Eleven 6 mm balls on a 43 mm pitch circle run around this standing ring, in a greased tensioner bearing whose outer ring turns at up to 7,000 a minute under belt peaks of 1,500 N. Measured from the plane of the balls, it is pressed on a 32.03 mm aluminium seat against a 36.4 mm shoulder at 5.5 mm; on the other side the hub ends at 6.5 mm, and its rim will be staked over the ring. Two rubber lips rub on it at 39.2 mm diameter, up to 4.2 mm from the plane on the shoulder's side and up to 4.9 mm on the other, and it must also hold the balls sideways; 300,000 a year, for -40 to 120 °C.

The worst ball presses with about 5 × 1,500 / 11 = 680 N, so the raceway must be hard and fine. I turn the ring from 100Cr6 tube, harden it to about 61 HRC, and grind bore, groove and lands.

The groove has a radius of 3.1 mm for the 3 mm ball and is 1.1 mm deep, so its flanks hold the balls both ways. Its bottom leaves 0.015 mm of play under each ball, because the press fit widens the ring. The wall under the groove is 2.5 mm.

The ring is 11 mm wide. With 0.4 mm outer chamfers the ground land reaches 5.1 mm from the balls, just past the farther lip. The bore is 32 mm, +0 / -0.010, for a nominal press of 0.03 mm. Its 0.5 mm chamfers ease pressing and give the staked metal a place to lock.

The part in FreeCAD (millimetres):

```python
"""Inner ring."""

import FreeCAD as App
import Part
from FreeCAD import Vector

ball_d = 6
pitch_d = 43
race_r = 3.1
ball_play = 0.03  # at each ball, class C5; the press fits leave 0.035 in all when cold and 0.02 at 120 C
inner_land_d = 39.2
seat_d = 32
inner_w = 11
inner_edges = (0.5, 0.4)
inner_race = (pitch_d - ball_d - ball_play) / 2 + race_r

seat_r = seat_d / 2
land_r = inner_land_d / 2
half_w = inner_w / 2
bore_edge, land_edge = inner_edges

profile = Part.makePolygon([
    Vector(seat_r, 0, -half_w + bore_edge),
    Vector(seat_r + bore_edge, 0, -half_w),
    Vector(land_r - land_edge, 0, -half_w),
    Vector(land_r, 0, -half_w + land_edge),
    Vector(land_r, 0, half_w - land_edge),
    Vector(land_r - land_edge, 0, half_w),
    Vector(seat_r + bore_edge, 0, half_w),
    Vector(seat_r, 0, half_w - bore_edge),
    Vector(seat_r, 0, -half_w + bore_edge),
])
inner = Part.Face(profile).revolve(Vector(0, 0, 0), Vector(0, 0, 1), 360)

race = Part.makeTorus(inner_race, race_r)

result = inner.cut(race)
Part.show(result)
```
